This is the flat outer skin on an underwater vehicle's starboard side, between nose fairing and stern panel. Datum: the fairing's lower aft corner; x aft, z up.

- The fairing's edge is at x = 0. The stern panel's edge is at x = 1,654 and may creep 1 mm forward; its lower edge is at z = 17. The upper cover curves in behind the panel's top: it is at z = 368 level with the panel's outer face, and at z = 363 level with its inner face.
- Aluminium-mounted posts with M10 threads: (18, 266), (18, 114), (234, 316), (762, 257), (762, 139), (1617, 280), (1617, 138). The washers are 20 mm across.
- An 8 mm locking pin passes at (314, 87).
- The space behind floods and must lose its air.
- 0 °C in the sea, 60 °C on deck. Light knocks only.
- Twelve a year.

A flat, lightly loaded skin suits 5 mm ASA sheet, coloured through, cut by router with a 6 mm cutter. A laser would melt its edges and give off hydrogen cyanide.

Its size makes heat the main problem: ASA grows up to 0.3% more than the aluminium behind it. The two posts at x = 762 get round 11 mm holes and fix the panel near its middle. The other posts get slots, up to 15 mm long. Their screws are set at 2 N m with thread locker, so that the panel slides under the washers. The aft edge then moves 888 × 0.003 = 2.7 mm, within a 4 mm gap even when the stern panel creeps 1 mm. The forward edge moves 2.3 mm in a 3 mm gap.

The lower edge runs level from the fairing, then rises 17 mm to meet the stern panel. Three 10 mm vents lie 12 mm under the top edge, where air collects, and a half-round notch in the aft edge, 153 mm under the top, lets water in. An 11 mm hole clears the locking pin.

The part in build123d (millimetres):

```python
"""Starboard forward panel. The fairing's lower aft corner lies at x = 696, y = 318; x runs aft, y up, and z inward from the outer face."""

from build123d import *

UP = (0, 0, 1)
CLEARANCE = {2: 2.4, 3: 3.4, 4: 4.5, 5: 5.5, 6: 6.6, 8: 9, 10: 11, 12: 13.5}
DRILL_POINT = 0.3  # 118 degrees, times the diameter
SKIN = 5
SKIN_GROWTH = (0.0015, 0.003)  # against the aluminium, the ASA is so much shorter at 0 C and longer at 60 C
SKIN_GAP = 4
NOSE_SEAM = 696
PANEL_SEAM = 2348
CREASE_Z, SKIRT_Z, SKIRT_AFT_Z, SKIRT_RISE = 680, 318, 335, (1600, 2150)
NOSE_SCREWS = [(NOSE_SEAM - 16, z) for z in (584, 432)]
BAY_SCREWS = [(930, 634), (1458, 575), (1458, 457)]
PANEL_SCREWS = [(NOSE_SEAM + 18, z) for _, z in NOSE_SCREWS] + BAY_SCREWS + [(PANEL_SEAM - 35, z) for z in (598, 456)]
PANEL_VENTS, SEAM_VENT_Z, PANEL_VENT_D = [(x, CREASE_Z - 12) for x in (795, 1160, 1530)], 527, 10
UNIT_CABLE = (2005, CREASE_Z - 11)
GROMMET_D = 11
LATCH_X = 1010
LUG_Z = 388
DECK_PIN = (LATCH_X, LUG_Z + 17)


def facing(at, way, x_dir=None):
    return Location(Plane(origin=at, x_dir=x_dir, z_dir=way))


def drill(bores):
    tools = []
    for b in bores:
        r = (b.ream or b.d) / 2
        mouth = b.tap / 2 or r
        wall = [(b.sink / 2 + 0.5, -0.5), (mouth, b.sink / 2 - mouth)] if b.sink else [(mouth, -0.5)]
        wall += [(mouth, b.tap_depth), (r, b.tap_depth)] if b.tap else []
        floor = [(r, b.depth), *([(b.d / 2, b.depth)] if b.ream else []), (0, b.depth + (0 if b.flat else DRILL_POINT * b.d))]
        half = Face(Wire.make_polygon([(u, 0, w) for u, w in [(0, -0.5), *wall, *floor]]))
        tools.append(Solid.revolve(half, 360, Axis.Z).moved(facing(b.at, b.along)))
    add(tools, mode=Mode.SUBTRACT)


def outline(points, plane=Plane.XY):
    """A polygon; a third number chamfers that corner, or rounds it if negative."""
    with BuildSketch(plane) as sketch:
        corners = [p[:2] for p in points]
        area = sum(a[0] * b[1] - a[1] * b[0] for a, b in zip(corners, corners[1:] + corners[:1]))
        Polygon(*(corners if area > 0 else corners[::-1]), align=None)
        for u, v, size in (p for p in points if len(p) > 2):
            corner = sketch.vertices().sort_by_distance((u, v))[0]
            chamfer(corner, size) if size > 0 else fillet(corner, -size)
    return sketch.sketch


def skin_slot(from_fixed, width):
    """About a screw that lies so far aft of a skin's fixed screws: its room as the plastic shrinks and grows."""
    cold, hot = [from_fixed * share for share in SKIN_GROWTH]
    with BuildSketch() as slot:
        with Locations(((cold - hot) / 2, 0)):
            SlotCenterToCenter(abs(cold + hot), width) if from_fixed else Circle(width / 2)
    return slot.sketch


def panel_outline(corners, screws, fixed_x):
    with BuildSketch() as panel:
        add(outline(corners))
        for x, z in screws:
            with Locations((x, z)):
                add(skin_slot(x - fixed_x, CLEARANCE[10]), mode=Mode.SUBTRACT)
        with Locations((PANEL_SEAM, SEAM_VENT_Z)):
            Circle(PANEL_VENT_D / 2 + 1, mode=Mode.SUBTRACT)
    return panel.sketch


def forward_panel_outline(side):
    """side: 1 for this panel, with the locking pin's hole; -1 for its port twin, with a cable's keyhole instead."""
    x0, x1 = NOSE_SEAM + SKIN_GAP - 1, PANEL_SEAM - SKIN_GAP / 2
    with BuildSketch() as panel:
        add(panel_outline([(x0, SKIRT_Z), (SKIRT_RISE[0], SKIRT_Z), (SKIRT_RISE[1], SKIRT_AFT_Z), (x1, SKIRT_AFT_Z), (x1, CREASE_Z), (x0, CREASE_Z)], PANEL_SCREWS, BAY_SCREWS[-1][0]))
        with Locations(*PANEL_VENTS):
            Circle(PANEL_VENT_D / 2, mode=Mode.SUBTRACT)
        with Locations(UNIT_CABLE if side < 0 else DECK_PIN):
            Circle(GROMMET_D / 2, mode=Mode.SUBTRACT)
            if side < 0:
                Rectangle(7, 20, align=(Align.CENTER, Align.MIN), mode=Mode.SUBTRACT)
    return panel.sketch


sketch = forward_panel_outline(1)
thickness = SKIN
bores = ()

with BuildPart() as piece:
    extrude(sketch, thickness, dir=UP)
    if bores:
        drill(bores)

result = piece.part
```
